The elbow of a hung robot arm needs a cover. Datum: the elbow's upright axis at the link's top face; x points away from the shoulder, whose axis is at x -225.

Seven cables, the thickest 4 mm, rise on the shoulder side, lie flat and turn down the elbow axis; their tops reach 26 mm. A bridge across the axis holds their sleeve: it reaches y ±46, and its two screw heads, at y ±41, stand 16 mm high. The link's edge is R64.5 round the elbow and widens to R84.5 at the shoulder. Cover it from about x -123 outward. Screws come from below at (-115, ±50) and (56, 0), their heads seated 12.5 mm under the top face; at the first two the link has 8 mm bores, 9 mm deep, and at the third a lug 9 mm under that face.

The robot's body hangs close above. Measured from the shoulder axis, its underside is at 14 mm out to radius 132 and rises to 29 mm at radius 160; its walls end at radius 162. The arm swings past it at speed. Indoors, touched by hand. 400 a year.

The cover must be high over the cables and low near the body. So it is a loft of six egg-shaped sections. Its top is 28.5 mm high over the elbow and rises to 31 mm on the shoulder side, where the cables come up. From there it slopes down under the body's cone, and the high part begins outside radius 162. Inside, it clears the bridge's screw heads by 2 mm.

The shape is double-curved and needs screw bosses inside, which forming from sheet cannot give, so I mould it in ABS. The wall is nominally 2.2 mm. A low rim follows the link's edge and tapers 5°, so the part leaves the tool freely. It is gated at the rim's tip.

Three 7 mm bosses reach 9 mm below the top face. Two of them drop into the link's 8 mm bores and place the cover to about 0.5 mm. Their 2.4 mm holes take 2.9 mm tapping screws from below, so no screw shows from above.

The model, in CadQuery:

```python
"""Dome. The origin is on the shoulder's axis, 11 above the link's top face; the elbow's axis is at x 225."""

import math
import cadquery as cq

LINK = 225
DRAFT = 1.2  # of the bosses, in degrees
L1_R = (84.5, 64.5)
L1_TOP = -11
DOME_TAIL, DOME_RIM, DOME_WALL = 102, -7.5, 2.2
DOME_ROWS = [(-7.5, 0, 190, 66.5, 225, 63.5), (-1, 0.6, 196, 56, 225, 57.5), (6.5, 1.8, 201, 46, 225, 49.5), (12.5, 3.2, 202, 37, 225, 40),
             (16, 3.8, 200, 26, 224, 27), (17.5, 4, 200, 12, 220, 12.5)]
DOME_SCREWS, DOME_BOSS = [(110, -50), (110, 50), (281, 0)], (7, -20)


def polar(radius, angle, centre=(0, 0)):
    return centre[0] + radius * math.cos(math.radians(angle)), centre[1] + radius * math.sin(math.radians(angle))


def discs(points, radius, z0, z1, taper=0):
    """Extrudes discs from z0 to z1; with a taper they narrow on the way."""
    return cq.Workplane("XY", origin=(0, 0, z0)).pushPoints(points).circle(radius).extrude(z1 - z0, taper=taper)


def egg(r0, r1, x1, x0=0):
    """Two circles on the x axis and their common tangents."""
    lean = math.degrees(math.acos((r0 - r1) / (x1 - x0)))
    return (
        cq.Workplane("XY")
        .moveTo(*polar(r0, lean, (x0, 0)))
        .threePointArc((x0 - r0, 0), polar(r0, -lean, (x0, 0)))
        .lineTo(*polar(r1, -lean, (x1, 0)))
        .threePointArc((x1 + r1, 0), polar(r1, lean, (x1, 0)))
        .close()
        .val()
    )


def part_of_egg(radii, inset, x0, x1, corner):
    return (
        cq.Sketch()
        .face(egg(radii[0] - inset, radii[1] - inset, LINK))
        .push([((x0 + x1) / 2, 0)])
        .rect(x1 - x0, 2 * LINK, mode="i")
        .reset()
        .vertices("<X")
        .fillet(corner)
        .reset()
    )


def dome_skin(inset=0):
    """The elbow dome as a solid, or the room in it."""
    last = len(DOME_ROWS) - 1
    rows = []
    for k, (z, rise, x0, r0, x1, r1) in enumerate(DOME_ROWS):
        drop = inset * (0.55 + 0.45 * k / last if k else 1.2)
        place = (
            cq.Location((LINK, 0, z - drop))
            * cq.Location((0, 0, 0), (0, 1, 0), rise)
            * cq.Location((-LINK, 0, 0))
        )
        rows.append(egg(r0 - inset * 0.7, r1 - inset * 0.7, x1, x0).moved(place))
    return cq.Workplane(obj=cq.Solid.makeLoft(rows))


def dome_outside():
    return (
        cq.Workplane("XY", origin=(0, 0, L1_TOP))
        .placeSketch(part_of_egg(L1_R, 0, DOME_TAIL, 2 * LINK, 3))
        .extrude(DOME_RIM - L1_TOP, taper=5)
        .union(dome_skin())
    )


bosses = (
    discs(DOME_SCREWS, DOME_BOSS[0] / 2, L1_TOP, DOME_BOSS[1], taper=DRAFT)
    .union(discs(DOME_SCREWS, DOME_BOSS[0] / 2, L1_TOP, DOME_RIM - 1))
    .union(
        dome_skin(DOME_WALL / 2).intersect(
            discs(DOME_SCREWS[2:], DOME_BOSS[0] / 2, DOME_RIM - 1, DOME_RIM + 19, taper=-DRAFT)
        )
    )
)

room = (
    cq.Workplane("XY", origin=(0, 0, L1_TOP))
    .placeSketch(part_of_egg(L1_R, DOME_WALL, DOME_TAIL + DOME_WALL, 2 * LINK, 1))
    .extrude(DOME_RIM - DOME_WALL - L1_TOP, taper=5)
)

dome = (
    dome_outside()
    .cut(room)
    .cut(dome_skin(DOME_WALL))
    .union(bosses)
    .cut(discs(DOME_SCREWS[:2], 1.2, DOME_BOSS[1], DOME_RIM - 2, taper=0.5))
    .cut(discs(DOME_SCREWS[2:], 1.2, DOME_BOSS[1], DOME_RIM + 1.5, taper=0.5))
)

result = dome
```
